- Stops dirt from escaping behind the brush roller of a robot vacuum, and lifts it toward the brush.
- Datum: the roller's axis; distances are behind it and below it, in mm.
- Ground: 20 below. Two skids keep that height; their inner faces are 79.6 either side of the middle.
- Carrier: a flat ABS plate whose underside is 16 below. It begins 16.2 behind the axis, at the edge of the roller's window, and runs back to 27. The window reaches 79 either side of the middle.
- The roller is 152 long and sweeps a radius of 21.2.
- The robot moves both ways over tiles, joints and short carpet, at 0.3 m/s.
- Hair, grit and mop water. 100,000 a year.

There are 4 mm between plate and ground, and dirt that the brush throws back would pass there. A rigid ramp would catch on tile joints, so I use EPDM rubber, which also stands water. The section is the same along the whole length, so it is extruded and cut to 152 mm, the roller's own length, clear of the skids.

A foot 1 mm thick and 5.8 mm wide at its top is bonded under the plate. From the window's edge the ramp falls at about 46° to the ground, where it ends 12.4 mm behind the axis. It thins from 1.6 mm at the root to 0.9 at the tip, so the bend spreads along the ramp and doesn't gather at the root.

The nearest point to the roller is the top of the ramp, at √(16.2² + 16²) = 22.8 mm. That leaves 1.6 mm to the bristles while the ramp is unbent. Where the ground bends its tip up by 2 mm, as carpet can, the tip comes to 21.1 mm from the axis and the bristles brush it.

CAD program (CadQuery, mm):

```python
"""Floor lip. Z runs along the roller's axis, X points behind it and Y up."""

import cadquery as cq

ROLLER_Z = 20
ROLLER_HALF = 76
TROUGH_FOOT = -14


def lip_section():
    """A rubber ramp behind the roller, from the floor up to the plate."""
    low, floor = TROUGH_FOOT - 2, -ROLLER_Z
    return [(12.4, floor), (13.6, floor), (17.4, low - 1), (22, low - 1), (22, low), (16.2, low)]


lip = cq.Workplane("XY").polyline(lip_section()).close().extrude(ROLLER_HALF, both=True)

result = lip
```
